We need the half of an axle's reduction case that carries the motor; 100 a year, oil inside, rain outside. Datum: axle axis at the joint face, x toward the motor, y up, z outward.

Inside turn a 107 mm gear to z 10; at x 63 an 82 mm wheel, z 12 to 24; at x 113 the motor's 22 mm pinion, z 11 to 25. Seats on the axle: bearing 47×12 from z 60, seal 35×7 from z 73. At x 63: bearing 32×10 from z 27. Bearing loads reach 2.2 kN, the tube's bending 240 N m.

The axle tube's 90 mm flange meets z 83: 35 mm pilot, five M8 on 73, first at −x. Motor and brake, 6.3 kg, sit at z 44: pilot 50×5, O-ring 50×2, three M6 on 134, first at +x.

The left half's M6 screws arrive at (−44,52) (−66,−18) (−16,−66) (64,−60) (129,−50) (165,−11) (143,44) (80,58) (19,66), its 5 mm dowels at (−47,−49) (165,11). Drain M10×1, downward, x 28, z 13.

Gear centres matter most here, so the motor's pilot and both bearing seats are bored in this one casting. It is A356 from a sand mould, since the volume pays for no die, milled in three set-ups and then tumbled.

The cavity is 36 deep, under an end wall of 6. The 32 mm bearing sits in a boss that stands into the cavity and ends 3 mm from the wheel. The motor stands on a round pad with three pillars out to its screws, so it comes off from outside while the case stays shut. A recess of 55.2 × 1.5 at the pilot's mouth squeezes the 2 mm O-ring by a quarter.

The joint's and the motor's screws thread into this half: M6 tapped 18 deep in the joint's lugs, 12 deep for the motor. The dowels are pressed into two reamed holes 9 deep. The bearing seats have no end float here, so this half sets the gears' position along the axle.

CAD program (CadQuery, mm):

```python
"""Right gearcase."""

import math
import cadquery as cq

DRAFT, LEAD_IN = 1.5, 0.6


def ring_of(count, pcd, first=0):
    return [(pcd / 2 * math.cos(a), pcd / 2 * math.sin(a)) for a in (math.radians(first + 360 * k / count) for k in range(count))]


BEARINGS = {"6201": (12, 32, 10, 18.4)}  # bore, outside, width, inner ring
FIRST_MODULE, MOTOR_TEETH, WHEEL_TEETH = 1, 20, 80
FINAL_MODULE = 1.5
COUNTER_TEETH = 14
FINAL_TEETH = 70
COUNTER_X = FINAL_MODULE * (COUNTER_TEETH + FINAL_TEETH) / 2
MOTOR_X = COUNTER_X + FIRST_MODULE * (MOTOR_TEETH + WHEEL_TEETH) / 2
COUNTER_SEAT = 27  # where the 6201 begins
CARRIER_SEAT, CARRIER_END, CASE_END, AXLE_SEAL_Z = 60, 72, 83, 73  # 6005 and lip seal
ROOM_R, ROOM_END_R, CASE_WALL, BOSS_R = 56, 41, 5, 45
CASE_H, ROOM_H = 42, 36
BOWL_H, COUNTER_BOSS_R = 63, 21
LUG_OUT, LUG_R, LUG_H = 12, 8.5, 22
JOINT_RIM, JOINT_RIM_H = 3, 5
FLANK = math.degrees(math.acos((ROOM_R - ROOM_END_R) / MOTOR_X))
SCREW_LUGS = [(0, 130), (0, 195), (0, 256), (56, -FLANK), (MOTOR_X, -72), (MOTOR_X, -12), (MOTOR_X, 56), (72, FLANK), (10, FLANK)]  # place along the case, and direction
DOWEL_LUGS = [(0, 226), (MOTOR_X, 12)]
DOWEL_DEPTH = 9
PORT_X, PORT_Y, PORT_Z, PORT_R = 28, 63, 13, 9  # breather above, drain below
MOTOR_FACE = 44
MOTOR_PAD_R = 36
MOTOR_PILOT = 50
MOTOR_EARS = 3
MOTOR_PCD = 134
PILLAR_R = 10
PILLAR_L = 24
MOTOR_BOLTS = ring_of(MOTOR_EARS, MOTOR_PCD)
MOTOR_RING_SEAT = (55.2, 1.5)
FLANGE_BOLTS = ring_of(5, 73, 180)


def on_case(place, out):
    """The point that lies so far outside the gearcase's room."""
    x, angle = place
    r = ROOM_R + (ROOM_END_R - ROOM_R) * x / MOTOR_X + out
    return x + r * math.cos(math.radians(angle)), r * math.sin(math.radians(angle))


CASE_SCREWS, CASE_DOWELS = [on_case(p, LUG_OUT) for p in SCREW_LUGS], [on_case(p, LUG_OUT) for p in DOWEL_LUGS]
CASE_BORE = [(0, 50), (23.5, 50), (23.5, CARRIER_END), (20.5, CARRIER_END), (20.5, AXLE_SEAL_Z), (17.5, AXLE_SEAL_Z), (17.5, CASE_END - LEAD_IN), (17.5 + LEAD_IN, CASE_END), (0, CASE_END)]
COUNTER_RELIEF_D = 26  # clears the inner ring


def turned(points):
    """Radius and height, revolved about z."""
    return cq.Workplane("XZ").polyline(points).close().revolve(360, (0, 0, 0), (0, 1, 0))


def cone(x, z, r1, r2, height):
    return cq.Workplane(obj=cq.Solid.makeCone(r1, r2, height, cq.Vector(x, 0, z)))


def drill(body, plane, places, d, depth):
    """Flat-bottomed holes from a workplane; a negative depth runs against its normal."""
    return body.cut(plane.pushPoints(places).circle(d / 2).extrude(depth))


def bore(body, x, d, low, high):
    return drill(body, cq.Workplane("XY", origin=(0, 0, low)), [(x, 0)], d, high - low)


def pear(r1, r2, far):
    """Two circles, at the origin and at x = far, with their common tangents."""
    c = (r1 - r2) / far
    s = math.sqrt(1 - c * c)
    return (
        cq.Workplane("XY")
        .moveTo(r1 * c, r1 * s)
        .threePointArc((-r1, 0), (r1 * c, -r1 * s))
        .lineTo(far + r2 * c, -r2 * s)
        .threePointArc((far + r2, 0), (far + r2 * c, r2 * s))
        .close()
    )


def case_room():
    room = pear(ROOM_R, ROOM_END_R, MOTOR_X).extrude(ROOM_H, taper=DRAFT).faces(">Z").edges().fillet(3)
    room = room.union(turned([(0, 0), (27, 0), (26, CARRIER_SEAT - 4), (21, CARRIER_SEAT - 1), (20, CARRIER_END - 2), (0, CARRIER_END - 2)]))
    return room.cut(cone(COUNTER_X, COUNTER_SEAT, COUNTER_BOSS_R, COUNTER_BOSS_R + 2, BOWL_H))


def case_outside():
    """One half, with its joint face on z = 0."""
    casting = pear(ROOM_R + CASE_WALL, ROOM_END_R + CASE_WALL, MOTOR_X).extrude(CASE_H, taper=DRAFT).faces(">Z").edges().fillet(4)
    casting = casting.union(turned([(0, 0), (BOSS_R + 4, 0), (BOSS_R + 3, CASE_H), (BOSS_R + 1, CASE_H + 3), (BOSS_R, CASE_END), (0, CASE_END)]))

    # motor pad and pillars
    casting = casting.union(cone(MOTOR_X, CASE_H, MOTOR_PAD_R + 0.5, MOTOR_PAD_R, MOTOR_FACE - CASE_H))
    pillars = (
        cq.Workplane("XY", origin=(MOTOR_X, 0, 0))
        .polarArray((MOTOR_PCD - PILLAR_L) / 2, 0, 360, MOTOR_EARS)
        .slot2D(PILLAR_L + 2 * PILLAR_R, 2 * PILLAR_R)
        .extrude(MOTOR_FACE, taper=DRAFT)
    )
    casting = casting.union(pillars)

    # joint rim and lugs
    casting = casting.union(pear(ROOM_R + CASE_WALL + JOINT_RIM, ROOM_END_R + CASE_WALL + JOINT_RIM, MOTOR_X).extrude(JOINT_RIM_H, taper=5))
    for place in SCREW_LUGS + DOWEL_LUGS:
        x, y = on_case(place, LUG_OUT - 6)
        lug = cq.Workplane("XY", origin=(x, y, 0)).slot2D(12 + 2 * LUG_R, 2 * LUG_R, place[1]).extrude(LUG_H, taper=2)
        casting = casting.union(lug)

    # port boss
    port = (
        cq.Workplane("XZ", origin=(PORT_X, -PORT_Y, 0))
        .moveTo(-PORT_R - 0.5, 0)
        .lineTo(PORT_R + 0.5, 0)
        .lineTo(PORT_R, PORT_Z)
        .threePointArc((0, PORT_Z + PORT_R), (-PORT_R, PORT_Z))
        .close()
        .extrude(-15)
    )
    return casting.union(port)


_, outer, width, _ = BEARINGS["6201"]
half = case_outside().cut(case_room()).cut(turned(CASE_BORE))

# countershaft bearing
half = bore(half, COUNTER_X, outer, COUNTER_SEAT, COUNTER_SEAT + width)
half = bore(half, COUNTER_X, COUNTER_RELIEF_D, COUNTER_SEAT, COUNTER_SEAT + width + 1)
half = half.cut(cone(COUNTER_X, COUNTER_SEAT, outer / 2 + LEAD_IN, outer / 2, LEAD_IN))

# flange, M8
flange = cq.Workplane("XY", origin=(0, 0, CASE_END))
half = drill(half, flange, FLANGE_BOLTS, 6.8, -18)
half = drill(half, flange, FLANGE_BOLTS, 8, -14.5)

# port, M10 x 1
port_face = cq.Workplane("XZ", origin=(0, -PORT_Y, 0))
half = drill(half, port_face, [(PORT_X, PORT_Z)], 9, -20)
half = drill(half, port_face, [(PORT_X, PORT_Z)], 10, -17)

# joint face: reamed dowel holes and M6 screws
joint = cq.Workplane("XY")
half = drill(half, joint, CASE_DOWELS, 5, DOWEL_DEPTH)
half = drill(half, joint, CASE_SCREWS, 5, LUG_H + 1)
half = drill(half, joint, CASE_SCREWS, 6, 18)

# motor pilot, ring seat and M6 screws
half = bore(half, MOTOR_X, MOTOR_PILOT, ROOM_H - 1, MOTOR_FACE)
half = bore(half, MOTOR_X, MOTOR_RING_SEAT[0], MOTOR_FACE - MOTOR_RING_SEAT[1], MOTOR_FACE)
motor_face = cq.Workplane("XY", origin=(MOTOR_X, 0, MOTOR_FACE))
half = drill(half, motor_face, MOTOR_BOLTS, 5, -15.5)
half = drill(half, motor_face, MOTOR_BOLTS, 6, -12)

result = half
```
